Guests of a hotel reach into a robot's lower cargo bay. This part forms the bay's side and rear walls. Datum: the deck below, with x to the rear of the drive axle and the bay open toward -x.

- It stands on an ABS ledge, in a seat 8 above the deck.
- A curved door turns about an upright axis at x = -82, y = 0. Its innermost surface sweeps a radius of 214, from the front round to the left rear.
- The door's arm sweeps 266 above the deck.
- At least 300 must stay free between the side walls, and 300 in depth.
- ABS rails for the floor and the ceiling will be bonded to its inside. They pass on up to 150 N.
- The ceiling's underside is 251 above the deck. A lamp's 3 mm cable comes in on the right, 17 below it, at x = -20.
- Wiped daily, with spilled drinks. No corners that hold dirt.
- One per robot, 100 robots a year.

One strip of 3 mm ABS, cut flat and bent hot into a U, makes all three walls without a joint where dirt could collect. ABS also bonds to the ledge and the rails. A formed tub would need a deep tool and would thin at its corners.

The door decides the plan. The walls are 320 mm apart outside and start at x = -219, where their front edges are 210.6 mm from the door's axis, 3.4 mm inside its sweep. The rear wall is at x = 100. A square corner there would be 242 mm from the axis and would hit the door. With bends of 80 mm radius the furthest point is at 209.6 mm, and such wide corners are also easy to wipe.

Inside, 314 mm is left between the walls. The height of 254 mm brings the top edge to 262 mm over the deck, above the ceiling and 4 mm below the door's arm. A 6 mm hole in the right wall lets the lamp's cable in.

The model, in build123d:

```python
"""Lower liner. z = 0 is its lower edge, 8 above the deck."""

from build123d import *

BODY_TOP = 1016
AL = 3
DECKS = (380, 676, BODY_TOP)  # their upper faces
LEDGE_T = 10
LINER_SINK = 2
LINER_HALF = 160
LINER_X = (-219, 100)
LINER_R = 80
LINER_T = 3
CEILING_GAP = 39
CEILING_RAIL = (200, 22, 8)
LAMP_WIRE = (-20, 17)
MOTOR_WIRES_UP = 14


def oblong(x0, x1, y0, y1, radius=0):
    with BuildSketch() as sketch:
        with Locations(((x0 + x1) / 2, (y0 + y1) / 2)):
            RectangleRounded(abs(x1 - x0), abs(y1 - y0), radius) if radius else Rectangle(abs(x1 - x0), abs(y1 - y0))
    return sketch.sketch


def bay_height(bay):
    return DECKS[bay + 1] - AL - DECKS[bay]


def liner_outline(inset=0, front=LINER_X[0]):
    with BuildSketch() as outline:
        add(oblong(front, LINER_X[1] - inset, inset - LINER_HALF, LINER_HALF - inset))
        fillet(outline.vertices().group_by(Axis.X)[-1], LINER_R - inset)
    return outline.sketch


LINER_Z = LEDGE_T - LINER_SINK


def ceiling_z(bay):
    return bay_height(bay) - CEILING_GAP - LINER_T


def liner_height(bay):
    return bay_height(bay) - CEILING_GAP + CEILING_RAIL[2] - LINER_Z


bay = 0

with BuildPart() as wall:
    with BuildSketch():
        add(liner_outline())
        add(liner_outline(LINER_T), mode=Mode.SUBTRACT)
    extrude(amount=liner_height(bay))
    with Locations(Plane((LAMP_WIRE[0], LINER_HALF, ceiling_z(bay) - LINER_Z - LAMP_WIRE[1]), z_dir=(0, 1, 0))):
        Hole(3, 10)
    if bay:
        with Locations(Plane((LINER_X[1], 0, MOTOR_WIRES_UP), z_dir=(1, 0, 0))):
            Hole(7, 10)

result = wall.part
```
